Cold vapour returns from a freeze dryer's evaporator to its compressor through this line. The evaporator is fixed; the compressor sits on rubber and moves up to 1 mm in any direction.

Datum: the end of the evaporator's tail, a 9.5 mm copper tube pointing right.

- The compressor's socket mouth is 12 mm to the right, 152 mm behind and 18 mm above the datum. It looks right, is 10 mm deep and takes a 12 mm tube.
- Joints are brazed, with 10 mm of overlap.
- The gas is at about 0.7 bar absolute and down to -55 °C when running; at standstill, pressure reaches 15 bar.
- Afterwards the line is wrapped in 13 mm of insulation, which must also fit.
- The cabinet's side is 81 mm to the right. The lowest part of its cover is 156 mm above from 25 mm to the right outward; further left a rib hangs down to 142 mm above.

Plan for 200 a year.

A 12 mm copper tube with a 1.2 mm wall has a 9.6 mm bore. It fits the compressor's socket and slips straight over the 9.5 mm tail, so no adaptor is needed. At standstill 15 bar gives 1.5 × 12 / (2 × 1.2) = 7.5 MPa.

The two ends are only 152 mm apart, too close for a stiff tube with a moving end. The line therefore runs 50 mm out to the right, climbs 135 mm, crosses to the rear, comes down 117 mm and turns back into the compressor. The long upright legs supply the flexibility. For 1 mm of movement I estimate 50 MPa, against about 65 MPa that soft copper bears for good. That margin is thin and needs a test.

With its insulation the line reaches 69 mm to the right and 154 mm up, inside both limits. Where it crosses under the cover it stays at least 31 mm to the right, clear of the rib's deeper part. The four bends share a 24 mm radius, twice the diameter.

The model, in FreeCAD:

```python
"""Suction line.

The origin is the middle of the line's evaporator end, 10 mm to the left of the datum,
as the line overlaps the tail; x points right, y to the rear and z up.
"""

import math

import FreeCAD as App
import Part
from FreeCAD import Vector

POT_Y, FLANGE_TOP = 252, 332
FLANGE_T = 14
FLANGE_UNDER = FLANGE_TOP - FLANGE_T
POT_D = 220
POT_T = 1.5
SUCTION = (12, 1.2, 24)
PLAY, SOCKET = 0.1, 10
COIL_D = 9.5
COIL_PITCH = 13
COIL_TURNS = 7.25
COIL_TOP = FLANGE_UNDER - 67  # height of the evaporator coil's top turn
COIL_R = POT_D / 2 + POT_T + PLAY + COIL_D / 2
COIL_LOW = COIL_TOP - COIL_PITCH * COIL_TURNS
COIL_OUT = 150
SUCTION_AT = (162, 520, 175)
TAIL_Y = POT_Y + COIL_R
SUCTION_X = 200
SUCTION_TOP = 292
SUCTION_RUN = [(COIL_OUT - SOCKET, TAIL_Y, COIL_LOW), (SUCTION_X, TAIL_Y, COIL_LOW), (SUCTION_X, TAIL_Y, SUCTION_TOP),
               (SUCTION_X, SUCTION_AT[1], SUCTION_TOP), (SUCTION_X, *SUCTION_AT[1:]), (SUCTION_AT[0] - SOCKET, *SUCTION_AT[1:])]


def tube(run, d, wall, radius):
    """A bent tube, solid if it has no wall, with its origin at the first point of its run."""
    points = [Vector(*p) - Vector(*run[0]) for p in run]
    edges = []
    start = points[0]
    for before, corner, after in zip(points, points[1:], points[2:]):
        u = (corner - before).normalize()
        v = (after - corner).normalize()
        half = u.getAngle(v) / 2
        setback = radius * math.tan(half)
        bend_start = corner - u * setback
        bend_mid = corner + (v - u).normalize() * (radius / math.cos(half) - radius)
        bend_end = corner + v * setback
        edges.append(Part.LineSegment(start, bend_start).toShape())
        edges.append(Part.Arc(bend_start, bend_mid, bend_end).toShape())
        start = bend_end
    edges.append(Part.LineSegment(start, points[-1]).toShape())
    path = Part.Wire(edges)

    def rod(r):
        profile = Part.Wire([Part.makeCircle(r, points[0], points[1] - points[0])])
        return path.makePipeShell([profile], True, False)

    pipe = rod(d / 2)
    if wall:
        pipe = pipe.cut(rod(d / 2 - wall))
    return pipe


result = tube(SUCTION_RUN, *SUCTION)
Part.show(result)
```
